A vertical shaft turns the suction fingers of a brake disc picker up to 90 degrees each way, driven by a motor with 2 N m at peak. Heights count from the lower face of its bearing pair: the bearings, 12 mm bore, reach up to 16 mm with a 6 mm high M12 x 1 lock nut on top, a clamp coupling of 10 mm bore grips from 66 to 81 mm, a collar of 16 mm bore sits from −20 to −10 mm, and the finger disc of 12 mm bore from −60 to −50 mm. Collar and disc are each fixed by one screw from the front, at −15 and −55 mm, and must keep the same angle to each other after every repair; 40 shafts are needed a year.

The steps follow from what slides on at each end, so this is a turned part, 141 mm long. Stainless 303 cuts freely and needs no coating on its fits.

The middle is 16 mm thick and ends in a shoulder under the bearings' inner rings. Seat, shoulder and the finger disc's spigot and step are turned in one set-up, so the fingers run true. At the top of the seat a 2 mm groove of 10.5 mm diameter gives the thread a clean start, and the M12 x 1 thread runs up to 28 mm. The end for the coupling is 10 mm. Even there, 2 N m gives only 16 × 2,000 / (π × 10³) = 10 MPa.

At the bottom a 12 mm spigot lets the finger disc rest against the 16 mm step. Both lower seats are 0.02 mm under size, to slide on by hand. Two flats, 1 mm deep and 9 mm long, are milled in line in a second set-up. The screws bear on them, which sets the angle between collar and disc without measuring.

The model, in CadQuery:

```python
"""Picker shaft."""

import cadquery as cq

JOURNAL_D, END_D = 12, 10
END_L = 15
PICKER_SLIDE_Z = (60, 210)
PICKER_BEARING_Z = 97
PICKER_SHAFT_D = 16
STEPPER_SHAFT = (8, 25)
SHAFT_RELIEF, SHAFT_THREAD = (15, 17), 28  # M12 x 1 for the lock nut, from the bearings' shoulder
COLLAR_Z = 77
DISC_Z = 37
SHAFT_FLAT = 1


def span(size, middle=0):
    return middle - size / 2, middle + size / 2


def block(x, y, z):
    """A block between two limits on each axis."""
    return (
        cq.Workplane("XY")
        .box(x[1] - x[0], y[1] - y[0], z[1] - z[0])
        .translate((sum(x) / 2, sum(y) / 2, sum(z) / 2))
    )


def turned(profile):
    """The profile of (radius, z) corners, revolved about z."""
    return cq.Workplane("XZ").polyline(profile).close().revolve(360, (0, 0, 0), (0, 1, 0))


DISC_T = 10
COUPLING_Z = PICKER_SLIDE_Z[1] - STEPPER_SHAFT[1] - END_L - 7

r, j, e = PICKER_SHAFT_D / 2, JOURNAL_D / 2, END_D / 2
foot, top = DISC_Z - PICKER_BEARING_Z, COUPLING_Z + END_L - PICKER_BEARING_Z

shaft = turned([
    (0, foot),
    (j - 0.5, foot),
    (j - 0.01, foot + 0.5),
    (j - 0.01, foot + DISC_T),
    (r - 0.5, foot + DISC_T),
    (r - 0.01, foot + DISC_T + 0.5),
    (r - 0.01, 0),
    (j, 0),
    (j, SHAFT_RELIEF[0]),
    (j - 0.75, SHAFT_RELIEF[0]),
    (j - 0.75, SHAFT_RELIEF[1]),
    (j, SHAFT_RELIEF[1]),
    (j, SHAFT_THREAD - 0.6),
    (j - 0.6, SHAFT_THREAD),
    (e, SHAFT_THREAD),
    (e, top - 0.5),
    (e - 0.5, top),
    (0, top),
])

# two flats in line set the angle between finger disc and collar
for radius, z in (
    (j, (foot, foot + DISC_T - 1)),
    (r, span(DISC_T - 1, COLLAR_Z + DISC_T / 2 - PICKER_BEARING_Z)),
):
    shaft = shaft.cut(block(span(2 * r), (-2 * r, SHAFT_FLAT - radius), z))

result = shaft
```
